This lid closes the battery opening of a flush actuator and pulls the battery tray out with it. Datum: the floor of a 5 mm deep recess in the cover, on the unit's axis; y toward the wall, z outward.

The recess is 68.4 mm wide at its mouth, from y 2.5 to 54.5, with rounded corners; toward the floor it closes in by 0.2 mm all round. The lid should end flush at z 5. One M4 countersunk screw with a 4 x 1 O-ring holds it, in a thread at y 24. Two other screw heads lie flush in the floor at x ±28.6, y 9.

The tray's ABS stem ends at z 2: 44 x 17.5 mm outside, centred on y 38.6, with three walls and a middle web. Lid and stem must become one.

A foam ring, 3 mm thick, runs round the opening from y 14 to the rear and should be squeezed by about a third. Battery springs push outward with 11 N. Spray and wiping. 40,000 a year.

Because the stem is ABS, the lid is too, and the two are welded ultrasonically along the stem's walls and web. A rim 1.4 mm deep, with 0.1 mm play, locates the stem for this. On a flat underside the weld would be weak and uneven, so an energy director, a ridge 0.3 mm high and 0.6 mm wide at its foot, runs along the middle of each wall and of the web. It melts in the weld, and the lid sinks onto the stem at z 2.

The plate is 3 mm thick and 0.3 mm smaller than the mouth of the recess all round, which leaves 0.18 mm at its underside, where the recess is narrower. Its underside is at z 2, so the foam is pressed from 3 to 2 mm, or 33%, near the screw. A 9.6 mm boss round the screw touches the floor and fixes that gap, as long as the screw is tightened to no more than 0.5 N·m. Its head bears on about 34 mm² of ABS, which yields at some 40 MPa: 1350 N, or about 1.1 N·m on an M4 thread.

The single screw is far from the rear edge, where foam and battery springs push outward. A heel, 44 mm long, stands on the floor near the front edge. It stops the front from dipping and so resists the rear's lifting.

The countersink has a throat in which the screw's head presses the O-ring. The lid covers the two other screws. It is moulded in one pull, parted on its underside.

The model, in OpenSCAD:

```openscad
// Tray cap. The floor of the cover's recess is at z = 141 here.

$fn = 96;

WALL = 1.8;
TOP_Z = 146;
HALF_W = 36.7;
CORNER_R = 10;
BACK_Y = 57;
SIDE_CROWN = 350;
BACK_CROWN = 500;
TRAY_SCREW = [0, 24];
RECESS_Z = 141;
RECESS_Y = 2.5;
RECESS_INSET = 2.5;
CAP_Z = 143;
CELL_Y = 37.3;
TRAY_FRONT = 7.5;
STEM_W = 44;
STEM_BACK = 10;
STEM_T = 1.5;
WEB_FRONT = 5.3;
RIDGE_W = 0.6;
RIDGE_H = 0.3;
TAPER = 1;  // degrees
CROWN_FN = 1440;
eps = 0.01;

module round_corners(r) {
    offset(r = r) offset(delta = -r) children();
}

module crowned_outline(edge, front_y) {
    intersection() {
        translate([-HALF_W, front_y])
            square([2 * HALF_W, BACK_Y - front_y]);
        translate([0, BACK_Y - BACK_CROWN])
            circle(BACK_CROWN - edge, $fn = CROWN_FN);
        translate([HALF_W - SIDE_CROWN, 0])
            circle(SIDE_CROWN - edge, $fn = CROWN_FN);
        translate([SIDE_CROWN - HALF_W, 0])
            circle(SIDE_CROWN - edge, $fn = CROWN_FN);
    }
}

// Straight front, crowned sides and back, round corners.
module cap_plan(inset = 0, front = RECESS_Y) {
    edge = RECESS_INSET + inset;
    front_y = front + inset;
    hull() {
        round_corners(CORNER_R - edge) crowned_outline(edge, front_y);
        // the front corners are tighter
        intersection() {
            round_corners(5 - inset) crowned_outline(edge, front_y);
            translate([-HALF_W, 0]) square([2 * HALF_W, BACK_Y / 2]);
        }
    }
}

// For an M4 head that presses a 4 x 1 O-ring into the throat.
module countersink(top) {
    rotate_extrude()
        polygon([
            [0, top + eps], [4.55, top + eps], [4.55, top],
            [3.05, top - 1.5], [3.05, top - 2.9],
            [2.25, top - 2.9], [2.25, top - 5 - eps], [0, top - 5 - eps]
        ]);
}

module cap() {
    hull() {
        translate([0, 0, CAP_Z])
            linear_extrude(eps) cap_plan(0.3);
        translate([0, 0, TOP_Z - eps])
            linear_extrude(eps) cap_plan(0.3 + (TOP_Z - CAP_Z) * tan(TAPER));
    }
}

// rim round the stem of the tray
module rim() {
    translate([0, CELL_Y + (STEM_BACK - TRAY_FRONT) / 2, CAP_Z - 1.4])
        linear_extrude(1.4 + eps)
            difference() {
                round_corners(1)
                    square([STEM_W + 2.8, STEM_BACK + TRAY_FRONT + 2.8], center = true);
                square([STEM_W + 0.2, STEM_BACK + TRAY_FRONT + 0.2], center = true);
            }
}

// round foot from the cap down to the recess floor, narrower at the floor
module foot(r) {
    h = CAP_Z - RECESS_Z;
    translate([0, 0, RECESS_Z])
        cylinder(h = h + eps, r1 = r - h * tan(TAPER), r2 = r);
}

// boss and heel: they limit the seal's squeeze, and keep the rear edge down
module boss() {
    translate(TRAY_SCREW) foot(4.8);
}

module heel() {
    translate([0, RECESS_Y + 2.5])
        hull()
            for (side = [-1, 1])
                translate([side * (STEM_W - WALL) / 2, 0]) foot(WALL / 2);
}

// runs along +x, point down
module ridge(length) {
    rotate([90, 0, 90])
        linear_extrude(length)
            polygon([
                [-RIDGE_W / 2, eps], [-RIDGE_W / 2, 0], [0, -RIDGE_H],
                [RIDGE_W / 2, 0], [RIDGE_W / 2, eps]
            ]);
}

// energy directors on the stem's rear wall, side walls and web; its front is open
module ridges() {
    side_x = (STEM_W - STEM_T) / 2;
    translate([-side_x, CELL_Y + STEM_BACK - STEM_T / 2, CAP_Z])
        ridge(2 * side_x);
    for (x = [-side_x, 0, side_x])
        translate([x, CELL_Y - WEB_FRONT, CAP_Z])
            rotate(90) ridge(WEB_FRONT + STEM_BACK - STEM_T);
}

difference() {
    union() {
        cap();
        rim();
        boss();
        heel();
        ridges();
    }
    translate(TRAY_SCREW) countersink(TOP_Z);
}
```
